- Joins base and top plate of a film carriage and hangs it on a lifting slide.
- Datum: x rearward from the slide's face, y right of the mast's centre, z up from the base.
- Both plates have corners (0, −85), (248, −85), (248, 265), (80, 265), (0, 135). The top plate's underside is at z 542.
- Slide: a 5 mm steel web with four M8 clearance holes at y ±22, z 203 and 358, and a 32 mm cable hole at y −20, z 280.
- Plug block inside: M4 screws at y ±32, z 440.
- Film enters at the left behind x 45 and leaves at the right behind x 160.
- Load: about 76 kg, centred some 120 mm behind the slide.
- The carriage must come off the slide.
- 300 a year.

The load hangs behind the wall and bends it with 76 × 9.81 × 0.12 = 89 N m. A flat 3 mm sheet, 220 mm wide, would see up to 89,000 / (220 × 3² / 6) = 270 MPa, past its yield, if it all came through one plate. Folded, the same sheet is ample.

It is one piece of S235, laser-cut and bent to follow the two plates' edges: a front face, a slanted right side and a lip at each end. The left lip ends at x 36 and the right one at x 105, so both film openings stay free. The full height of 542 mm lets it be welded to both plates.

Four 9 mm holes take the M8 screws to the slide. The upper pair share about 89 / 0.155 = 575 N of pull. The cable hole and the plug block's two holes are cut in the same front face.

CAD program (build123d, mm):

```python
"""Carriage wall. The slide's face lies at x = 190 here; y and z are the brief's. The slide's holes are listed by height above the floor, where the base is at CARRIAGE_Z."""

from build123d import *

CUT = Mode.SUBTRACT
UP = (0, 0, 1)
REAR = (1, 0, 0)
RIGHT = (0, 1, 0)
SIDES = (-1, 1)  # left, right
CLEAR = {3: 3.4, 4: 4.5, 5: 5.5, 6: 6.6, 8: 9, 10: 11, 12: 13}  # clearance holes; tapped holes are drawn at the thread's size
SLIDE_SCREWS = [(s * 22, z) for s in SIDES for z in (1915, 2070)]
SLIDE_CABLE_Z = 1992
SLIDE_CABLE = (-20, SLIDE_CABLE_Z)
CARRIAGE_Z = 1712
CARRIAGE_X = 190
TOP_Z = 542
CARRIAGE_PLAN = [(CARRIAGE_X, -85), (438, -85), (438, 265), (270, 265), (CARRIAGE_X, 135)]
PLUG_SPOT = (0, 440)


def at(point, way=UP, x=None):
    """The place at a point whose z axis looks the given way."""
    return Plane(origin=point, z_dir=way, x_dir=x).location


def boss(d, length, points, way=UP, mode=Mode.ADD):
    """Cylinders that start at the points and run the given way."""
    with Locations(*[at(p, way) for p in points]):
        Cylinder(d / 2, length, align=(Align.CENTER, Align.CENTER, Align.MIN), mode=mode)


def holes(d, depth, points, way=UP):
    boss(d, depth, points, way, CUT)


def outline(*corners):
    """A face through corners (x, y) or (x, y, corner radius)."""
    points = [Vector(c[0], c[1]) for c in corners]
    if sum(a.cross(b).Z for a, b in zip(points, points[1:] + points[:1])) < 0:
        points, corners = points[::-1], corners[::-1]
    face = Face(Wire.make_polygon(points))
    for point, corner in zip(points, corners):
        if len(corner) > 2 and corner[2]:
            face = face.fillet_2d(corner[2], [face.vertices().sort_by_distance(point)[0]])
    return face


def shifted(points, by, closed=False):
    """A polyline moved square to itself, to the left."""
    points = [Vector(*p[:2]) for p in points]
    normals = [Vector(*UP).cross(b - a).normalized() for a, b in zip(points, points[1:] + points[:closed])]
    pairs = zip(normals[-1:] + normals, normals) if closed else zip(normals[:1] + normals, normals + normals[-1:])
    return [tuple(p + (m + n) * (by / (1 + m.dot(n))))[:2] for p, (m, n) in zip(points, pairs)]


def folded(t, *points):
    """Section of a sheet that lies left of the polyline, bent with an inside radius of one thickness."""
    ways = [Vector(*b) - Vector(*a) for a, b in zip(points, points[1:])]
    turns = [0, *(1 if a.cross(b).Z > 0 else -1 for a, b in zip(ways, ways[1:])), 0]
    radius = {1: 2 * t, -1: t, 0: 0}
    return outline(*[(*p, radius[k]) for p, k in zip(points, turns)], *[(*p, radius[-k]) for p, k in zip(shifted(points, t), turns)][::-1])


def prism(face, start, end, axis=Axis.Z, mode=Mode.ADD):
    """Extrudes a face drawn in (x, y), (x, z) or (y, z) between two stations of the third axis."""
    plane, way = (Plane.XY, UP) if axis == Axis.Z else (Plane.XZ, RIGHT) if axis == Axis.Y else (Plane.YZ, REAR)
    extrude(Pos(Vector(way) * start) * plane.location * face, amount=end - start, dir=way, mode=mode)


def ears(spot, pitch):
    return [(spot[0] + s * pitch / 2, spot[1]) for s in SIDES]


front_left, _, _, right, front_right = CARRIAGE_PLAN
front = lambda points: [(CARRIAGE_X, y, z - CARRIAGE_Z) for y, z in points]
with BuildPart() as part:
    prism(folded(3, (right[0] + 25, right[1]), right, front_right, front_left, (CARRIAGE_X + 36, front_left[1])), 0, TOP_Z)
    holes(CLEAR[8], 3, front(SLIDE_SCREWS), REAR)
    holes(32, 3, front([SLIDE_CABLE]), REAR)
    holes(CLEAR[4], 3, [(CARRIAGE_X, *p) for p in ears(PLUG_SPOT, 64)], REAR)

result = part.part
```
